This part joins the servo that rolls an arm's tool to the bracket that pitches it. Datum: the pitch axis on the roll axis; x forward, y to the right, z up, in mm.

- The bracket's web has its front face at x 23.5. It is 1.5 thick and reaches z ±10.5 and y −16.5 to 17. It has 2.2 holes at y −7.5, z ±8, and 3 mm holes at y 7, z ±6.
- The servo's rear face is at x 30.5. The case is 23 deep and fills y −9.5 to 24.5, z ±10. In that face are M2 threads 5 deep at y −7.5 and 22.5, z ±8; a boss 6 across and 3.5 long on the roll axis; and a socket at y 15, z −5.5 for a 9 × 4.5 plug.
- A tool plate turns in front of x 57.
- Two leads, a bundle 5 × 2.6, need an anchor for a 2.5 mm cable tie below the servo.
- The probe pushes back with 12 N along x. The tool is carried level, with soil below; to probe, it turns until x points straight down.
- 150 a year.

The servo must stand 7 mm off the web, with boss, plug and screws between them. A solid block fills that gap and passes the probe's 12 N straight back to the web.

Two long screws at y −7.5 go through web and block into the servo and clamp all three together. Two 2.8 pegs in the web's 3 mm holes keep the block from turning. A 6.3 bore centres the servo on its boss.

Behind the servo's tail the block thins to a wing of 2.5 mm. Two short screws hold the tail there, and an opening of 9.6 × 5.1 lets the plug in.

A foot 3 mm thick runs under the servo to x 55. While the tool is level it shields most of the case's underside from soil; while it probes, the foot stands upright and doesn't lie between case and soil. It stops 2 mm short of the turning plate. Below it a small saddle has a tunnel of 3.5 × 1.6 for the cable tie. The foot also has a slot of 8 × 3.

Block, wing, pegs and tunnel in one piece suit PA12 powder printing, standing on the foot's side.

CAD program (FreeCAD, mm):

```python
"""Cradle. x runs to the rear here, so the brief's x is -x; y and z are as in the brief."""

import FreeCAD as App
import Part
from FreeCAD import Vector

SIDES = (-1, 1)


def both_sides(points):
    return [(x, side * y) for x, y in points for side in SIDES]


THIN = 1.5
CLEAR = {2: 2.2, 2.5: 2.7, 3: 3.4, 4: 4.5}  # clearance holes
COMPACT = dict(length=34, width=20, thick=23, end=9.5, rise=3.5, horn=16, circle=12, screw=2)  # Feetech HLS3915 class
COMPACT_TAIL = both_sides([(-22.5, 8)])
COMPACT_NOSE = both_sides([(7.5, 8)])
COMPACT_PORTS = both_sides([(-15, 5.5)])
BUS_PLUG = (9, 4.5, 6)
COMPACT_BACK = COMPACT["length"] - COMPACT["end"]
SERVO_SHAFT = 6
PEG_D = 2.8
WRIST_L = 57
ELBOW_IN = COMPACT["thick"] / 2 + COMPACT["rise"]
WRIST_WEB = 22
WRIST_H = 21
CRADLE_FACE = WRIST_L - COMPACT["rise"] - COMPACT["thick"]
CRADLE_HALF, CRADLE_FOOT, CRADLE_CORNER, CRADLE_SLOT = 17, 3, (-37, 25), ((-36.5, -15.5), 8, 3)
CRADLE_BLOCK, CRADLE_WING, CRADLE_PEGS = 12, 2.5, both_sides([(7, 6)])
TIE_W = 2.5
TIE_T = 1
TIE_BRIDGE = 1.6
WRIST_TIE_SIZE = (5, 2.6)
WRIST_TIE = App.Placement(Vector(-31, 13, -16.6), App.Rotation(Vector(1, 0, 0), 180))
ALONG_PROBE = App.Rotation(Vector(0, -1, 0), Vector(0, 0, 1), Vector(-1, 0, 0), "ZXY")  # z forward, y up
ROLL_SERVO = App.Placement(Vector(-CRADLE_FACE - COMPACT["thick"] / 2, 0, 0), ALONG_PROBE)  # its tail points to +y


def prism(points, z, height):
    corners = [Vector(x, y, z) for x, y in points]
    return Part.Face(Part.makePolygon(corners + corners[:1])).extrude(Vector(0, 0, height))


def slot(center, length, width, z, height):
    x, y = center
    r = width / 2
    h = length / 2 - r
    a, b = Vector(x - h, y - r, z), Vector(x + h, y - r, z)
    c, d = Vector(x + h, y + r, z), Vector(x - h, y + r, z)
    wire = Part.Wire([
        Part.LineSegment(a, b).toShape(),
        Part.Arc(b, Vector(x + h + r, y, z), c).toShape(),
        Part.LineSegment(c, d).toShape(),
        Part.Arc(d, Vector(x - h - r, y, z), a).toShape(),
    ])
    return Part.Face(wire).extrude(Vector(0, 0, height))


def tie_saddle(size, high):
    """A block for a bundle to lie on, with the tunnel for its tie."""
    width = size[0] - 1
    block = Part.makeBox(6, width, high, Vector(-3, -width / 2, -high))
    tunnel_w, tunnel_h = TIE_W + 1, TIE_T + 0.6
    tunnel = Part.makeBox(tunnel_w, size[0], tunnel_h, Vector(-tunnel_w / 2, -size[0] / 2, -TIE_BRIDGE - tunnel_h))
    return block.cut(tunnel)


back, near, under = -WRIST_WEB - THIN, -ELBOW_IN - THIN, -COMPACT["width"] / 2 - 0.2
seat = ROLL_SERVO * App.Placement(Vector(0, 0, -COMPACT["thick"] / 2), App.Rotation())

# a block on the web, and a thin wing behind the servo's tail
wing = CRADLE_WING - CRADLE_FACE
block = prism(
    [(back, near), (back, CRADLE_BLOCK), (wing, CRADLE_BLOCK), (wing, COMPACT_BACK + 0.5), (-CRADLE_FACE, COMPACT_BACK + 0.5), (-CRADLE_FACE, -CRADLE_HALF - 1)],
    under,
    WRIST_H / 2 - under,
)

half = [(back, -near), CRADLE_CORNER, (2 - WRIST_L, CRADLE_HALF - 7)]
foot = prism(half + [(x, -y) for x, y in half[::-1]], under, -CRADLE_FOOT)
foot = foot.cut(slot(*CRADLE_SLOT, under, -CRADLE_FOOT))
cradle = block.fuse(foot).removeSplitter()

inward = Vector(0, 0, -1)
depth = CRADLE_FACE + back
plug_w, plug_h = BUS_PLUG[0] + 0.6, BUS_PLUG[1] + 0.6
port_x, port_y = COMPACT_PORTS[0]
cuts = [
    Part.makeCylinder((SERVO_SHAFT + 0.3) / 2, COMPACT["rise"] + 0.3, Vector(0, 0, 0), inward),  # pilot for the idler's boss
    Part.makeBox(plug_w, plug_h, abs(depth), Vector(port_x - plug_w / 2, port_y - plug_h / 2, -abs(depth))),
]
for x, y in COMPACT_TAIL + COMPACT_NOSE:
    cuts.append(Part.makeCylinder(CLEAR[2] / 2 + 0.1, abs(depth), Vector(x, y, 0), inward))
for tool in cuts:
    cradle = cradle.cut(tool.transformed(seat.toMatrix()))

pegs = [Part.makeCylinder(PEG_D / 2, THIN, Vector(back, y, z), Vector(1, 0, 0)) for y, z in CRADLE_PEGS]
saddle = tie_saddle(WRIST_TIE_SIZE, 4).transformed(WRIST_TIE.toMatrix())
cradle = cradle.multiFuse(pegs + [saddle]).removeSplitter()

result = cradle
Part.show(result)
```
